- Guides a canister down through a drone's frame, and out again when it is dropped.
- Datum: underside of a 3 mm flange that carries the tube's lower end in a 268.4 mm bore.
- Two frame plates surround it with 269 mm holes, 235.5 and 287 mm up. A cover's underside lies 381 mm up, with a 272 mm opening.
- The canister is 256 mm across at its widest and weighs up to 30 kg. A gate below carries that weight.
- On a 30° slope it leans on the wall with about 150 N.
- Live copper terminals stand about 27 mm away. Showers, dust.
- 120 pieces a year.

No weight rests on this tube, so it can be thin. A wound phenolic laminate tube, 268 mm outside with a 1.5 mm wall, is bought in lengths and sawn. It weighs about 0.64 kg; the same tube in aluminium would weigh 1.28 kg. It also insulates, which helps beside the terminals.

The bore is 265 mm and leaves the canister 4.5 mm a side. Outside, it has 0.2 mm a side in the flange for adhesive and 0.5 mm a side in the plates, which steady it when the canister leans.

The length is 377 mm. It starts flush with the flange's underside and ends 4 mm below the cover, so the two never rub. The bond covers nearly π x 268 x 3 = 2,500 mm², ample for the tube's own weight and the canister's rubbing.

The model, in build123d:

```python
"""Payload tube."""

from build123d import *

SILO_D = 268
SILO_WALL = 1.5
SILO_TOP = 764
FLANGE_Z = 387


def outline(*corners):
    """A polygon through (x, y) or (x, y, radius)."""
    turn = sum(a[0] * b[1] - b[0] * a[1] for a, b in zip(corners, corners[1:] + corners[:1]))
    with BuildSketch() as sketch:
        Polygon(*[c[:2] for c in corners[::1 if turn > 0 else -1]], align=None)
        for x, y, *radius in corners:
            if radius:
                fillet(sketch.vertices().sort_by_distance((x, y, 0))[0], radius[0])
    return sketch.sketch


def turned(*corners):
    """A body of revolution about z through (r, z) or (r, z, radius)."""
    with BuildPart() as body:
        revolve(Plane.XZ * outline(*corners), Axis.Z)
    return body.part


result = turned((SILO_D / 2 - SILO_WALL, 0), (SILO_D / 2, 0), (SILO_D / 2, SILO_TOP - FLANGE_Z), (SILO_D / 2 - SILO_WALL, SILO_TOP - FLANGE_Z))
```
